We need the tube that holds a servo motor's stator, joins its two end shields and carries off about 140 W of heat, to the air and through the front shield to the machine. From the front joint face, the rear one lies at 138.84 mm. The shields enter with 89 h6 spigots, 9.84 mm deep in front and 7 at the rear, each sealed by an O-ring. Their M4 screws reach 8 mm in: eight in front at (±45, ±28) and (±28, ±45) from the axis, four behind at (±45, 28) and (±28, -45).

The stator is 88.16 ±0.05 across and 76.3 long, comes in from the rear and starts at 27.84. Grooves 3.1 wide run along its back on the diagonals, with floors at radius 42.7. It pushes round with 19.8 N m and may reach 125 °C. M8 bolts on a 115 mm circle, on the diagonals, are tightened from behind. The room is 110 mm square; 6,000 a year.

Every cross-section is nearly the same and heat has to get out, so this is an extrusion in 6063, sawn and bored. Its skin is about 0.053 m². At 100 °C in still air of 40 °C, with 12 W/m²K, that sheds only about 40 W. The other 100 W must leave through the shields, mostly the front one, so the motor has to be bolted to metal that can take this heat. The profile's bore is 86.6 mm. I open it to 88 H7 from the rear and stop at 27.84, which leaves a 0.7 mm shoulder for the stator to land on.

With the housing at 200 °C the seat grows by about 0.36 mm and the stator drops in. When both are hot the loosest fit lets go at about 94 °C, so a 3 mm dowel hole goes through the wall into one of the stator's grooves. At 44 mm radius the dowel sees 450 N.

Deep corner reliefs clear the M8 heads. They also set the thinnest wall round the bore: 4.15 mm over the stator and 3.65 mm at the 89 mm spigot seats. The dowel hole starts in one relief, where the wall is short to drill. The seats have lead-ins, so that the O-rings are not cut.

The part in CadQuery (millimetres):

```python
"""Housing. z = 0 is the front joint face and z runs rearward; sizes that end in _AT are measured from the motor's mounting face, FLANGE_T in front of it."""

import math
import cadquery as cq

FRAME = 98.3  # across the flats of flange and housing
HALF = FRAME / 2
LEAD_IN = 0.5
PITCHES = {2.5: 0.45, 3: 0.5, 4: 0.7, 6: 1}
TAP_DRILLS = {2.5: 2.05, 3: 2.5, 4: 3.3, 6: 5}
FLANGE_T = 10.16
REAR_AT = 149  # the joint between housing and rear shield
HOUSING_L = REAR_AT - FLANGE_T
RELIEF, RELIEF_R = 32, 7  # the corner reliefs clear the heads of M8 mounting bolts
GROOVE_FLOOR = 45.6
HOUSING_CORNERS = [(HALF, 11.6, 1.5), (GROOVE_FLOOR, 17.5, 1), (GROOVE_FLOOR, 19.5, 1), (HALF, 22.5, 1), (HALF, RELIEF, 1.5), (RELIEF, RELIEF, RELIEF_R), (RELIEF, HALF, 3)]
EXTRUDED_BORE = 86.6
STATOR_SEAT = 88
SPIGOT_SEAT, SPIGOT_SEAT_L = 89, 10.5
SCREW_FAR, SCREW_NEAR = 45, 28
FRONT_SCREWS = [(sx * x, sy * y) for x, y in ((SCREW_FAR, SCREW_NEAR), (SCREW_NEAR, SCREW_FAR)) for sx in (1, -1) for sy in (1, -1)]
REAR_SCREWS = [(sx * x, y) for x, y in ((SCREW_FAR, SCREW_NEAR), (SCREW_NEAR, -SCREW_FAR)) for sx in (1, -1)]
SHIELD_SCREW = 4
SHIELD_THREAD_L = 10
DOWEL_D, DOWEL_L, DOWEL_TIP, DOWEL_TURN, DOWEL_AT = 3, 5, 43, 315, 110  # it clocks and keys the stator, from the floor of a corner relief
DOWEL_HOLE = DOWEL_D - 0.02
STACK_AT = 38


def slope(length, angle):
    return length * math.tan(math.radians(angle))


def revolved(*points):
    """The outline through (radius, z) points, revolved about z."""
    return cq.Workplane("XZ").polyline(points).close().revolve(360, (0, 0, 0), (0, 1, 0))


def outline(corners):
    """The outline through (x, y, corner radius) points."""
    points = [corner[:2] for corner in corners]
    flat = cq.Sketch().polygon([*points, points[0]])
    for x, y, radius in corners:
        if radius:
            flat = flat.reset().vertices(cq.selectors.NearestToPointSelector((x, y, 0))).fillet(radius)
    return flat.reset()


def both_sides(corners):
    return [*corners, *[(-x, y, radius) for x, y, radius in reversed(corners)]]


def drill_depth(thread, length):
    """How deep the tap drill's full diameter goes."""
    return length + 1.6 * PITCHES[thread]


def tapped_hole(thread, length):
    """A blind tapped hole from z = 0 toward +z, with its countersink and the drill's point."""
    major, core, depth, mouth = thread / 2, TAP_DRILLS[thread] / 2, drill_depth(thread, length), 0.05 * thread
    return revolved((0, 0), (major + mouth, 0), (major, mouth), (major, length), (core, length), (core, depth), (0, depth + slope(core, 20)))


def housing_corners():
    return both_sides([*[(x, -y, radius) for x, y, radius in reversed(HOUSING_CORNERS)], *HOUSING_CORNERS])


seat, shoulder = SPIGOT_SEAT / 2, STACK_AT - FLANGE_T
housing = cq.Workplane("XY").placeSketch(outline(housing_corners())).extrude(HOUSING_L)

# a spigot seat at each end; the stator goes in from the rear, down to the shoulder
housing = housing.cut(
    revolved((0, 0), (seat + LEAD_IN, 0), (seat, 2 * LEAD_IN), (seat, SPIGOT_SEAT_L), (EXTRUDED_BORE / 2, SPIGOT_SEAT_L), (EXTRUDED_BORE / 2, shoulder),
             (STATOR_SEAT / 2, shoulder), (STATOR_SEAT / 2, HOUSING_L - SPIGOT_SEAT_L - 2 * LEAD_IN), (seat, HOUSING_L - SPIGOT_SEAT_L),
             (seat, HOUSING_L - 2 * LEAD_IN), (seat + LEAD_IN, HOUSING_L), (0, HOUSING_L))
)

dowel_hole = (
    cq.Workplane("YZ", origin=(DOWEL_TIP, 0, DOWEL_AT - FLANGE_T))
    .circle(DOWEL_HOLE / 2)
    .extrude(2 * DOWEL_L)
    .rotate((0, 0, 0), (0, 0, 1), DOWEL_TURN)
)
housing = housing.cut(dowel_hole)

front_hole = tapped_hole(SHIELD_SCREW, SHIELD_THREAD_L)
rear_hole = front_hole.rotate((0, 0, 0), (1, 0, 0), 180)
for x, y in FRONT_SCREWS:
    housing = housing.cut(front_hole.translate((x, y, 0)))
for x, y in REAR_SCREWS:
    housing = housing.cut(rear_hole.translate((x, y, HOUSING_L)))

result = housing
```
